This is the first gear of a servo, on the motor's shaft. Heights count from the motor's front face.

The shaft is 1.5 mm, with a knurled end of 1.52 mm that runs from 1.2 mm to its tip at 2.9 mm. The wheel to be driven has 55 teeth of module 0.3, 20° pressure angle and shift −0.45. Its axis is 9.6 mm away and its teeth lie between 1.65 and 2.65 mm. A fixed hood surrounds the pinion, leaving a space 3.86 mm across up to 3.2 mm, open toward the wheel.

The motor gives 9.8 mN m at stall and runs at up to 23,000 rpm, reversing often. The yearly quantity is 20,000. Module 0.3 is our finest hob.

Nine teeth follow from the centres. So few would be undercut, so the profile is shifted outward by 0.45. That gives 3.48 mm over the tips, inside the hood, and a root circle of 2.22 mm. The rim around the shaft is 0.36 mm.

The load is small, 9.8 / 1.35 = 7 N, so free-cutting brass is enough. It is turned, reamed and hobbed quickly, and it is soft enough for the shaft's knurl to bite into the 1.5 mm bore.

The pinion is 1.7 mm long, the full length of the knurl, for grip. It also overlaps the wheel by 0.45 mm below and 0.25 mm above. Its top is level with the shaft's tip, so a flat punch presses it on and stops by itself. The bore is countersunk underneath to start on the shaft, and the tips are chamfered by 0.1 mm.

The part in OpenSCAD (millimetres):

```openscad
// Motor pinion. Its underside, at z = 0, lies 1.2 mm above the motor's front face.
// Pressed on by a flat punch, which stops on the shaft's end

$fn = 96;
eps = 0.01;

MODULE = 0.3;
TEETH = 9;
SHIFT = 0.45;
ADDENDUM = 0.85;
THINNING = 0.03;
PRESSURE_ANGLE = 20;
TOOTH_CHAMFER = 0.1;
MOTOR_PINION_L = 1.7;
TAPER = 0.15;
MOTOR_SHAFT_D = 1.5;

tip_d = MODULE * (TEETH + 2 * ADDENDUM + 2 * SHIFT);
root_d = MODULE * (TEETH - 2.5 + 2 * SHIFT);
length = MOTOR_PINION_L;
bore = MOTOR_SHAFT_D;
mouth_d = MOTOR_SHAFT_D + 2 * TAPER;

function polar(r, degrees) = r * [cos(degrees), sin(degrees)];

function turn(p, degrees) = [
    p.x * cos(degrees) - p.y * sin(degrees),
    p.x * sin(degrees) + p.y * cos(degrees)
];

// Points on the arc from a through b to c.
function arc(a, b, c, steps = 8) =
    let (
        u = b - a,
        v = c - a,
        uu = u * u,
        vv = v * v,
        centre = a + [v.y * uu - u.y * vv, u.x * vv - v.x * uu] / (2 * cross(u, v)),
        p = a - centre,
        q = c - centre,
        sweep = atan2(cross(p, q), p * q)
    )
    [for (i = [0 : steps]) centre + turn(p, sweep * i / steps)];

// Involute teeth out to a diameter, the first tooth on +X.
module involute_outline(outer_d) {
    base = MODULE * TEETH / 2 * cos(PRESSURE_ANGLE);
    root = root_d / 2;
    tip = outer_d / 2;
    thickness = MODULE * (PI / 2 + 2 * SHIFT * tan(PRESSURE_ANGLE)) - THINNING;
    radii = [base, (3 * base + 2 * tip) / 5, tip];
    halves = [
        for (r = radii)
            let (a = acos(base / r))
            (thickness / (MODULE * TEETH) + tan(PRESSURE_ANGLE) - tan(a)) * 180 / PI
                - PRESSURE_ANGLE + a
    ];
    pitch = 360 / TEETH;
    low = [for (i = [0 : 2]) polar(radii[i], -halves[i])];
    high = [for (i = [0 : 2]) polar(radii[i], halves[i])];
    tooth = concat(
        arc(low[0], low[1], low[2]),
        arc(high[2], high[1], high[0]),
        arc(polar(root, halves[0]), polar(root, pitch / 2), polar(root, pitch - halves[0]))
    );
    polygon([for (k = [0 : TEETH - 1]) for (p = tooth) turn(p, k * pitch)]);
}

// The turned outline of the pinion, chamfered at both ends.
module pinion_blank() {
    tip = tip_d / 2;
    edge = TOOTH_CHAMFER;
    rotate_extrude()
        polygon([
            [0, 0], [tip - edge, 0], [tip, edge],
            [tip, length - edge], [tip - edge, length], [0, length]
        ]);
}

module solid_pinion() {
    intersection() {
        translate([0, 0, -eps])
            linear_extrude(length + 2 * eps)
                involute_outline(tip_d + 0.02);
        pinion_blank();
    }
}

// The cone of a 90 degree lead-in, pointing up from z = 0.
module countersink(mouth_d) {
    translate([0, 0, -eps])
        cylinder(h = mouth_d / 2 + eps, r1 = mouth_d / 2 + eps, r2 = 0);
}

difference() {
    solid_pinion();
    translate([0, 0, -eps])
        cylinder(h = length + 2 * eps, d = bore);
    countersink(mouth_d);
}
```
